Later tools on a robot arm will plug in on top of its forearm, and this plate carries their connections. Datum: the centre of the forearm's flat pad, x forward.

The pad is 50 × 46 with 5 mm corners, and has M3 threads at (±20, ±18). Its opening runs from x -16 to 20 and y -19.5 to 19.5, with 15 mm corners.

The plate holds two signal sockets and two air elbows. All four have M10 × 0.75 threads, come up from below with their lines already attached, and have a collar 13 across under the plate. Their nuts go on top, 12 across flats and 2.5 thick, and need a spanner's grip. The threads reach 5 mm above the plate at most. Expect 50 N when someone pulls a plug. The plate is visible, painted white and closes the forearm to IP40. 500 a year.

Four fittings in a 36 × 39 opening make this a packing problem. I set them in a diamond: sockets at x -8.5 and 12.5 on the centre line, air at x 2, y ±12. Neighbours are then 15.9 mm apart. The nuts measure 13.9 over their corners, so they clear each other by 2 mm, and every 13 mm collar stays 1 mm inside the opening.

The spanner's grip on the last nuts sets this spacing. From a nut's centre to the next nut's corner is 9 mm, and a 12 mm socket spanner, about 17 across, needs 8.5, so it passes with 0.5 mm to spare. Sockets at x -7 and 11 would leave it only 8.1 mm, and an open spanner can't swing far enough there for its next grip.

The holes are 10.3, a close fit on the M10 thread, and the collars and nuts cover them. The outline matches the pad, with four 3.4 holes for M3 screws.

2 mm of 5052 sheet is stiff enough for a 50 N pull over so short a span, and it leaves the nuts their full thread. The plate is cut by laser, which lets the hole pattern change when a later tool asks for other fittings, and then painted.

The model, in CadQuery:

```python
"""Service plate."""

import cadquery as cq

CLEAR = {3: 3.4, 4: 4.5, 5: 5.5, 6: 6.6, 8: 9}
LID_SHEET = 2
SERVICE = (50, 46)
TOOL_SOCKETS, TOOL_PORTS = [(-8.5, 0), (12.5, 0)], [(2, -12), (2, 12)]  # a 12 mm socket spanner passes between their nuts
BULKHEAD = 10


def corners(width, height, inset=0):
    return [(a * (width / 2 - inset), b * (height / 2 - inset)) for a in (-1, 1) for b in (-1, 1)]


SERVICE_SCREWS = corners(*SERVICE, 5)

result = (
    cq.Workplane("XY")
    .box(*SERVICE, LID_SHEET, centered=(True, True, False))
    .edges("|Z")
    .fillet(5)
    .cut(
        cq.Workplane("XY")
        .pushPoints(SERVICE_SCREWS)
        .circle(CLEAR[3] / 2)
        .extrude(LID_SHEET)
    )
    .cut(
        cq.Workplane("XY")
        .pushPoints(TOOL_SOCKETS + TOOL_PORTS)
        .circle((BULKHEAD + 0.3) / 2)
        .extrude(LID_SHEET)
    )
)
```
